A small camera drone needs a removable panel over the 106 mm long opening in its back, carrying a cooling fan and a satellite receiver. Measured from the centreline and the opening's rear edge at rim height, the rim is level to y 8, falls to z -4.5 at y 29, climbs to 14.5 at y 61 and stays there; its half width is 38 mm at the rear and at y 8, 34 from y 29 to 61 and 36 from y 100 to the front, where a hood of half width 33 rises ahead of it, with M2 threaded inserts at (±29, 4, 0) and (±28, 101, 14.5). The fan is 30 x 30 x 10 mm with holes on a 24 mm square and blows upward, electronics fill the space below up to z 6 from y 45 forward, and the 52 mm, 30 g receiver, which flares out above a 36 mm adhesive pad, needs a level seat under open sky and a way in for its lead; 50 panels a year work outdoors.

The panel must follow a bent rim yet give two bought units level seats. At 50 a year I print it in PETG, standing on its rear wall, with a 1.8 mm skin that thins to 1.5 where the roof climbs. That wall is a foot only 6.5 mm deep under a print 105 mm tall, so it gets a brim, and the rear face of the fan's plinth and the front wall get support.

The receiver takes up the high front part of the roof, so the fan goes behind it, centred at y 21. A level plinth rises through the sloping roof there, its top at z 11. The fan hangs in a 30.6 mm square pocket beneath. The grille is an open ring, 16.6 to 28 mm across, crossed by three 2.2 mm ribs, so the hub area stays closed and the blades' area open.

In front the roof is flat at z 21, which lifts the receiver clear of the electronics. A 12 x 4.5 mm slot behind it takes the lead. Each screw has its own boss, with 3.5 mm of plastic under the head. The ends stop 0.3 mm short of the opening, so the panel drops in. A low lip rises along the front edge, against the hood. The front corners are drawn in to a half width of 32 to meet the hood, and leave a little of the rim bare.

The model, in CadQuery:

```python
"""Roof panel. The brief's datum lies at y = -50, z = 87.5 here."""

import cadquery as cq

SIDES = (1, -1)
ROOF_ROWS = [(-49.7, 37, 87.5, 31, 94), (-42, 38.3, 87.5, 31, 93), (-21, 34, 83, 26, 90), (11, 34, 102, 28, 108.5), (50, 35.8, 102, 31, 108.5),
    (55.7, 32, 102, 29, 108.5)]
ROOF_WALL = 1.8
ROOF_SCREWS = [(s * x, y, z) for x, y, z in ((29, -46, 87.5), (28, 51, 102)) for s in SIDES]
ROOF_SEAT = 3.5
FAN_Y, FAN_SIZE, FAN_T, FAN_PITCH = -29, 30, 10, 24  # 30 mm fan, holes on a 24 mm square
PLINTH_Z = 98.7
ROOF_LIP = (22, 14, 3.5, 4.7)  # half widths of foot and crest, height, length
FAN_Z = PLINTH_Z - ROOF_WALL - FAN_T
PUCK_SLOT_Y = 1


def both_halves(half):
    """A whole outline from its right half."""
    return half + [(-x, y) for x, y in reversed(half) if x]


def screw_rods(d, length, lift=0):
    rod = cq.Solid.makeCylinder(d / 2, length, cq.Vector(0, 0, lift))
    return cq.Workplane().pushPoints(ROOF_SCREWS).eachpoint(lambda loc: rod.moved(loc))


def arch(y, rim, low, top, high, wall=0):
    half = [(rim - 1.5 * wall, low - wall), (rim - 1.5 * wall, low + 1), (top - wall / 2, high - wall)]
    return cq.Wire.makePolygon([cq.Vector(x, y, z) for x, z in both_halves(half)], close=True)


inner = [(ROOF_ROWS[0][0] + ROOF_WALL, *ROOF_ROWS[0][1:]), *ROOF_ROWS[1:-1], (ROOF_ROWS[-1][0] - ROOF_WALL, *ROOF_ROWS[-1][1:])]
shell = cq.Workplane(obj=cq.Solid.makeLoft([arch(*row) for row in ROOF_ROWS], True))
cavity = cq.Workplane(obj=cq.Solid.makeLoft([arch(*row, ROOF_WALL) for row in inner], True))

# fan plinth
plinth_foot = cq.Sketch().rect(48, 40).vertices().fillet(2.5)
plinth_top = cq.Sketch().rect(33.5, 33.5).vertices().fillet(2.5)
plinth = (
    cq.Workplane(origin=(0, FAN_Y, 89))
    .placeSketch(plinth_foot, plinth_top.moved(cq.Location(cq.Vector(0, 0, PLINTH_Z - 89))))
    .loft()
)

# lip against the hood
(front, *_, top), (foot, crest, high, long) = ROOF_ROWS[-1], ROOF_LIP
lip = (
    cq.Workplane(origin=(0, front - long / 2, top))
    .rect(2 * foot, long)
    .workplane(offset=high)
    .center(0, (long - 1.2) / 2)
    .rect(2 * crest, 1.2)
    .loft()
)

fan_pocket = (
    cq.Workplane(origin=(0, FAN_Y, FAN_Z - 2))
    .rect(FAN_SIZE + 0.6, FAN_SIZE + 0.6)
    .extrude(FAN_T + 2)
    .edges("|Z")
    .fillet(2)
)
# lead-in of the fan's pocket
lead_in = cq.Workplane(origin=(0, FAN_Y, FAN_Z)).box(
    28, FAN_SIZE / 2 + 3.5, PLINTH_Z - 5.3 - FAN_Z, centered=(True, False, False)
)

# grille
grille_plane = cq.Plane(origin=(0, FAN_Y, PLINTH_Z))
spokes = cq.Workplane(grille_plane).polarArray(11, -90, 360, 3).rect(9, 2.2).extrude(-3)
grille = cq.Workplane(grille_plane).circle(14).circle(8.3).extrude(-3).cut(spokes)
fan_holes = cq.Workplane(grille_plane).rarray(FAN_PITCH, FAN_PITCH, 2, 2).circle(1.15).extrude(-3)

puck_slot = cq.Workplane(origin=(0, PUCK_SLOT_Y, 95)).slot2D(12, 4.5).extrude(15)

result = (
    shell.union(plinth)
    .union(lip)
    .cut(cavity)
    .cut(fan_pocket)
    .cut(lead_in)
    .cut(grille)
    .cut(fan_holes)
    .cut(puck_slot)
    .union(screw_rods(6.8, 5))
    .cut(screw_rods(2.6, 10))
    .cut(screw_rods(4.6, 6, ROOF_SEAT))
)
```
